- Connects the top of a solar rack's centre post to the level tube that carries the rafters at the ridge.
- Datum: the underside of the ridge tube, at the post's centre line. The tube is 55 mm square and runs across the post.
- Two M10 bolts come down through the tube, 42 mm each side of the centre, and end 25 mm below the datum. Their flange nuts are 21.8 mm across.
- The post is 55 mm square. Its M12 bolt lies 50 mm below the datum, square to the ridge tube, and its top end 26 mm below.
- An earthing washer, 0.8 mm thick, lies against one side of the post.
- Worst load, estimated: 8.8 kN along the post, either way, as the wind changes.
- Rain and sun for 25 years without repainting.
- 6,000 a year.

Two tubes meet here at a right angle, and the load reverses. A channel does it: its web lies flat under the ridge tube and its cheeks straddle the post. That shape is constant along one axis, so it is sawn from an extruded 6061-T6 profile, drilled in a jig and anodised.

- **Opening, 56.5 mm:** it takes the post and its washer with 0.7 mm to spare, which the M12 bolt closes.
- **Web, 6 mm:** in uplift the nuts pull it up between the cheeks. As a simple span, 8,800 x (56.5 - 10.9) / 4 = 100 N m. On 588 mm³ beside the holes that is 171 MPa, and the alloy yields at 240. A 5 mm web would reach 246.
- **Cheeks:** 6 mm thick and 70 mm deep, which leaves 13.5 mm of metal below the 13 mm hole.
- **Length:** 120 mm at the top puts 12.5 mm of metal outside each M10 hole. The ends are mitred by 20 degrees.

The model, in OpenSCAD:

```openscad
// Post head. Channel that straddles the centre post and carries the ridge tube.

$fn = 96;
eps = 0.01;

TUBE = 55;
HOLE_M10 = 11;
HOLE_M12 = 13;
BOND_T = 0.5;
BOND_TOOTH_H = 0.15;
CHEEK_PLAY = 0.35;  // a side, over the teeth; tube and cheeks are each extruded to +-0.3
CHEEK_GAP = TUBE + BOND_T + 2 * (BOND_TOOTH_H + CHEEK_PLAY);
JOINT_EDGE = 20;
JOINT_CHEEK = 6;
HEAD_L = 120;
HEAD_MITRE = 20;
HEAD_DROP = 50;
HEAD_BOLT_SPAN = 84;

// A symmetric outline from its right half, as [u, v, radius] corners.
function both_halves(half) = [
    each half,
    for (i = [len(half) - 1 : -1 : 0]) [-half[i][0], half[i][1], half[i][2]]
];

JOINT_SIDE = CHEEK_GAP / 2 + JOINT_CHEEK;
HEAD_H = HEAD_DROP + JOINT_EDGE;
HEAD_SECTION = both_halves([
    [CHEEK_GAP / 2, -JOINT_CHEEK, 3],
    [CHEEK_GAP / 2, -HEAD_H, 2],
    [JOINT_SIDE, -HEAD_H, 1],
    [JOINT_SIDE, 0, 3]
]);

function xy(c) = [c[0], c[1]];
function unit(v) = v / norm(v);

// Arc that rounds the square corner b between its neighbours a and c.
function fillet(a, b, c, r) =
    let (u = unit(a - b), v = unit(c - b), steps = $fn / 4)
    [for (i = [0 : steps])
        let (t = 90 * i / steps)
        b + r * (u * (1 - sin(t)) + v * (1 - cos(t)))];

// The end face of an extrusion that lies along x.
module profile(outline) {
    n = len(outline);
    polygon([
        for (i = [0 : n - 1])
            each fillet(xy(outline[(i + n - 1) % n]), xy(outline[i]),
                        xy(outline[(i + 1) % n]), outline[i][2])
    ]);
}

// Side view with mitred ends, slightly taller than the section.
module mitred_side() {
    foot = HEAD_L / 2 - (HEAD_H + eps) * tan(HEAD_MITRE);
    top = HEAD_L / 2 + eps * tan(HEAD_MITRE);
    polygon([[foot, -HEAD_H - eps], [top, eps], [-top, eps], [-foot, -HEAD_H - eps]]);
}

module head() {
    difference() {
        intersection() {
            rotate([90, 0, 90])
                linear_extrude(HEAD_L + 2, center = true)
                    profile(HEAD_SECTION);
            rotate([90, 0, 0])
                linear_extrude(2 * TUBE, center = true)
                    mitred_side();
        }
        for (x = [-HEAD_BOLT_SPAN / 2, HEAD_BOLT_SPAN / 2])
            translate([x, 0, -JOINT_CHEEK - 1])
                cylinder(h = JOINT_CHEEK + 2, d = HOLE_M10);
        translate([0, 0, -HEAD_DROP])
            rotate([90, 0, 0])
                cylinder(h = 2 * TUBE, d = HOLE_M12, center = true);
    }
}

head();
```
